This part joins a steered drive wheel's gearbox to the steering ring above it, and houses two spur gears in grease. It turns with the wheel. The datum is the steering axis and the gearbox's top face (z = 0); y points to the gearbox.

- Steering ring: flat underside at z = 34. It has 9 mm holes at (±59.8, ±71.2) and 6 mm dowel holes at (±62, 0).
- Gearbox: a flat top from x = -56 to 56 and y = 34 to 94, a pilot 50 mm in diameter and 6 mm high at (0, 64), and M8 threads at (±46, 46) and (±46, 82).
- Gears: 68 mm over the tips, from z = 16 to 32, centred at (0, 0) and (0, 64).
- The wheel pushes up with 4.5 kN on the steering axis, 64 mm beside the gearbox's middle.
- The case must turn inside a fixed opening 218 mm in diameter; the gearbox turns below that opening.
- Grease must stay in, and grit out.
- 400 a year.

The ring above can serve as the lid, so the case is one open tray, 34 high, milled from 6061-T6 plate. Nearly everything is cut from the open side in one clamping, which keeps the pilot bore and the dowel holes true to each other.

The pocket is a slot 72 wide and 20 deep: 2 clear round the gears and 2 below them. That leaves a solid floor of 14. The wheel's push tries to peel the gearbox off, and its far pair of screws holds about 3 kN between them. Their heads sink 9 deep beside the pocket, below the lid's face.

The outline is a 212 circle, 3 inside the opening all round, with flats 144 apart that leave 8 of metal beside the M8 threads. Those threads are 22 deep, since they are in aluminium. Two reamed dowel holes take the steering torque off the screws.

The part in FreeCAD (millimetres):

```python
"""Gear case."""

import math
import FreeCAD as App
import Part
from FreeCAD import Vector

MODULE = 2
SPUR_TEETH = 32
SPUR_OFFSET = MODULE * SPUR_TEETH
CASE_H = 34
CASE_D = 212
CASE_W = 144
CASE_POCKET = 20
CASE_POCKET_D = 72
BEVEL_PILOT = 50
FLAG_R = 93                                     # radius of the case screws' circle
PITCH = {3: 0.5, 4: 0.7, 5: 0.8, 6: 1, 8: 1.25, 10: 1.5, 12: 1.75, 16: 2}
CLEAR = {3: 3.4, 4: 4.5, 5: 5.5, 6: 6.6, 8: 9, 10: 11, 12: 13.5, 16: 17.5}
SIDES = (-1, 1)


def sin(a):
    return math.sin(math.radians(a))


def cos(a):
    return math.cos(math.radians(a))


def pm(v):
    return -v, v


def holes(shape, d, spots, span):
    for x, y in spots:
        shape = shape.cut(Part.makeCylinder(d / 2, max(span) - min(span), Vector(x, y, min(span))))
    return shape


def tapped(shape, d, spots, face, depth):
    """Blind threads, with the tap drill's hole three pitches deeper; depth is signed."""
    shape = holes(shape, d, spots, (face, face + depth))
    return holes(shape, round(d - PITCH[d] + 0.01, 1), spots,
                 (face, face + depth + math.copysign(3 * PITCH[d], depth)))


CASE_SCREWS = [(u * FLAG_R * cos(50), v * FLAG_R * sin(50)) for u in SIDES for v in SIDES]
CASE_DOWELS = [(-62, 0), (62, 0)]
BEVEL_SCREWS = [(u, SPUR_OFFSET + v) for u in pm(46) for v in (-18, 18)]


def case_blank():
    disc = Part.makeCylinder(CASE_D / 2, CASE_H)
    box = Part.makeBox(CASE_W, CASE_D + 1, CASE_H, Vector(-CASE_W / 2, -(CASE_D + 1) / 2, 0))
    blank = disc.common(box)
    corners = [e for e in blank.Edges if e.BoundBox.ZLength > CASE_H / 2]
    return blank.makeFillet(8, corners)


def case_pocket():
    r = CASE_POCKET_D / 2
    z = CASE_H - CASE_POCKET
    a, b = Vector(r, 0, z), Vector(r, SPUR_OFFSET, z)
    c, d = Vector(-r, SPUR_OFFSET, z), Vector(-r, 0, z)
    outline = Part.Wire([
        Part.LineSegment(a, b).toShape(),
        Part.Arc(b, Vector(0, SPUR_OFFSET + r, z), c).toShape(),
        Part.LineSegment(c, d).toShape(),
        Part.Arc(d, Vector(0, -r, z), a).toShape(),
    ])
    return Part.Face(outline).extrude(Vector(0, 0, CASE_POCKET))


def make_gear_case():
    case = case_blank().cut(case_pocket())
    case = holes(case, BEVEL_PILOT + 0.05, [(0, SPUR_OFFSET)], (0, CASE_H))
    case = holes(case, CLEAR[8], BEVEL_SCREWS, (0, CASE_H))
    case = holes(case, 14, BEVEL_SCREWS, (CASE_H - 9, CASE_H))
    case = tapped(case, 8, CASE_SCREWS, CASE_H, -22)
    case = holes(case, 5.98, CASE_DOWELS, (0, CASE_H))
    return case.removeSplitter()


result = make_gear_case()
Part.show(result)
```
